Design the hub that lets an XPZ V-belt drive an engine's radiator fan at 1870 rpm, from a crankshaft pulley of 112 mm pitch diameter at 1500 rpm. It turns on two 6203 bearings, 40 mm outside and 12 mm wide, which lie 14 to 26 and 44 to 56 mm from the engine's face with an inner and an outer sleeve between them; the spindle's fixed hexagon ends at 9 mm, and a 24 mm washer and an M8 bolt on the spindle's end must be reached from the front. The belt's middle is at 26 mm and pulls with up to 400 N, the fan's 4 mm thick plate sits at 90 mm with a 44.2 mm hole and four M6 screws, 16 mm long with 1.6 mm washers, on a 60 mm circle, and 400 a year run in dusty air.

The belt ratio gives a pitch diameter of 112 × 1500 / 1870 = 90 mm. One piece carries belt, bearings and fan, so I turn it from C45 bar and cut the groove and the bearing bore in one chucking. That keeps the belt running true. The groove has 38° between its flanks, 19° a side, as an XPZ groove of this diameter needs. At 36° the belt would bear on its upper edges and wear there.

The belt pulls between the two bearings' middles, at 20 and 50 mm, so both share the load: 320 N on the rear one and 80 N on the front one.

Both bearings go in from behind against a 3 mm shoulder, and a circlip in a 42.5 mm groove shuts them in. In front of the shoulder the bore is 34 mm, wide enough for the spindle's washer and a socket. The hub is open at both ends and keeps no dust out, so the bearings are the sealed 6203-2RS, which has the same size. Plain 6203 bearings would let the dust in among their balls.

The fan sits on a 44 mm spigot against a flange 76 mm across. The flange is 12 mm thick, and the screws reach 10.4 mm into it. The hub is 54 mm across, so the tapped holes run out just beside it. It still leaves 5.7 mm of steel round the circlip's groove. The pulley is blackened.

CAD program (CadQuery, mm):

```python
"""Fan pulley. Both sealed 6203-2RS bearings go in from behind, against a shoulder, and a circlip shuts them in.
It turns about x, which runs toward the fan; the engine's face is at x = 410."""

import math
import cadquery as cq

BORE_CIRCLIP = (42.5, 1.75)
PRESS = 0.04
VEE_X = 436
FAN_PULLEY_R = 45
VEE_GROOVE = (-9, 2)
FAN_BEARING_X = (424, 454)
FAN_X = 500
FAN_CIRCLE = 60
FAN_BEARING_D = 40
FAN_BEARING_W = 12
FAN_HUB_D = 54
FAN_FLANGE_D = 76
FAN_FLANGE_T = 12
FAN_HUB_X = FAN_BEARING_X[0] - 4


def vee(r, low, high):
    """Corners (x, radius) of an XPZ groove of 38 degrees, for pitch diameters over 80, from low to high about the pitch radius r."""
    flank = [(4.25 + h * math.tan(math.radians(19)), r + h) for h in (low, high)]
    return [(VEE_X + w, h) for w, h in flank] + [(VEE_X - w, h) for w, h in reversed(flank)]


rim, hub, flange, seat = FAN_PULLEY_R + VEE_GROOVE[1], FAN_HUB_D / 2, FAN_FLANGE_D / 2, (FAN_BEARING_D - PRESS / 2) / 2
shoulder, (clip_d, clip_t) = FAN_BEARING_X[1] + FAN_BEARING_W, BORE_CIRCLIP

body = (
    cq.Workplane("XY")
    .moveTo(FAN_HUB_X, seat + 0.5)
    .lineTo(FAN_HUB_X, hub - 1)
    .lineTo(FAN_HUB_X + 1, hub)
    .lineTo(VEE_X - 11, hub)
    .threePointArc(
        (VEE_X - 11 + 2 * math.sin(math.radians(45)), hub + 2 - 2 * math.cos(math.radians(45))),
        (VEE_X - 9, hub + 2),
    )
    .lineTo(VEE_X - 9, rim - 1)
    .lineTo(VEE_X - 8, rim)
    .lineTo(VEE_X + 8, rim)
    .lineTo(VEE_X + 9, rim - 1)
    .lineTo(VEE_X + 9, hub)
    .lineTo(FAN_X - FAN_FLANGE_T, hub)
    .lineTo(FAN_X - FAN_FLANGE_T, flange)
    .lineTo(FAN_X - 0.5, flange)
    .lineTo(FAN_X, flange - 0.5)
    .lineTo(FAN_X, 22)
    .lineTo(FAN_X + 2.5, 22)
    .lineTo(FAN_X + 3, 21.5)
    .lineTo(FAN_X + 3, 17.5)
    .lineTo(FAN_X + 2.5, 17)
    .lineTo(shoulder, 17)
    .lineTo(shoulder, seat)
    .lineTo(FAN_HUB_X + 0.5, seat)
    .close()
    .revolve(360, (0, 0, 0), (1, 0, 0))
)

circlip_groove = (
    cq.Workplane("YZ", origin=(FAN_BEARING_X[0] - clip_t - 0.1, 0, 0))
    .circle(clip_d / 2)
    .circle(36 / 2)
    .extrude(clip_t + 0.1)
)

belt_groove = (
    cq.Workplane("XY")
    .polyline(vee(FAN_PULLEY_R, *VEE_GROOVE))
    .close()
    .revolve(360, (0, 0, 0), (1, 0, 0))
)

fan_bolts = (
    cq.Workplane("YZ", origin=(FAN_X - FAN_FLANGE_T, 0, 0))
    .polarArray(FAN_CIRCLE / 2, 45, 360, 4)
    .circle(6 / 2)
    .extrude(FAN_FLANGE_T)
)

result = body.cut(circlip_groove).cut(belt_groove).cut(fan_bolts)
```
